When a 1.9 kg robot falls backward from standing, about 4 J has to be kept away from the control board on its back. The board measures 82 × 58 mm; take its centre as datum. Four hexagon posts with M3 threads rise 25 mm from it, at ±24 mm sideways, 8 mm below and 20 mm above the centre. Plugs and their leads reach 24.6 mm. Each post also takes a rubber bumper, 15 mm across, held by the same screw. The board's power switches warm up in use and need air. Teachers take this part off to reach the plugs. Yearly need: 2,000.

The posts already clear the leads by 0.4 mm, so a flat plate on top of them is enough. Each bumper sits directly over its post. The blow therefore passes straight through the sheet, and little of it bends the plate.

The plate measures 88 × 62 mm and covers the board with 3 mm to spare at each side and 2 mm above and below. Its corners have a 5 mm radius. It is cut by laser from 2 mm aluminium 5052-H32, which needs no tool at 2,000 a year and stays stiff where it overhangs the posts by up to 23 mm.

Five upright slots, 4 mm wide and 36 long at 8 mm pitch, let warm air out over the middle of the board. They are too narrow for a finger. Four 3.2 mm holes take the screws, and undoing these frees guard and bumpers together.

The part in build123d (millimetres):

```python
"""Guard. Covers the board and its plugs, and carries the four bumpers that take a fall on the back.

The origin lies over the board's centre, on the ends of the posts, 25 mm from the board. y points up on the standing robot, and z away from the board.
"""

from build123d import *

T = 2
BOLT_HOLE = 3.2
BEAM_H = 30
BOARD_Z = 9
POST_X = 24  # the four posts stand in line with the two flanges of the beam that carries the board: it is BEAM_H high, and the board's centre lies BOARD_Z above its underside
GUARD = (88, 62)
GUARD_R = 5
VENT = (4, 36)
VENT_PITCH = 8
VENT_COUNT = 5
FLANGES = (T / 2, BEAM_H - T / 2)
POSTS = [(side * POST_X, z - BOARD_Z) for side in (-1, 1) for z in FLANGES]
VENTS = [((k - (VENT_COUNT - 1) / 2) * VENT_PITCH, 0) for k in range(VENT_COUNT)]

with BuildPart() as guard:
    with BuildSketch():
        RectangleRounded(*GUARD, GUARD_R)
        with Locations(*POSTS):
            Circle(BOLT_HOLE / 2, mode=Mode.SUBTRACT)
        with Locations(*VENTS):
            SlotOverall(*VENT[::-1], rotation=90, mode=Mode.SUBTRACT)
    extrude(amount=T)

result = guard.part
```
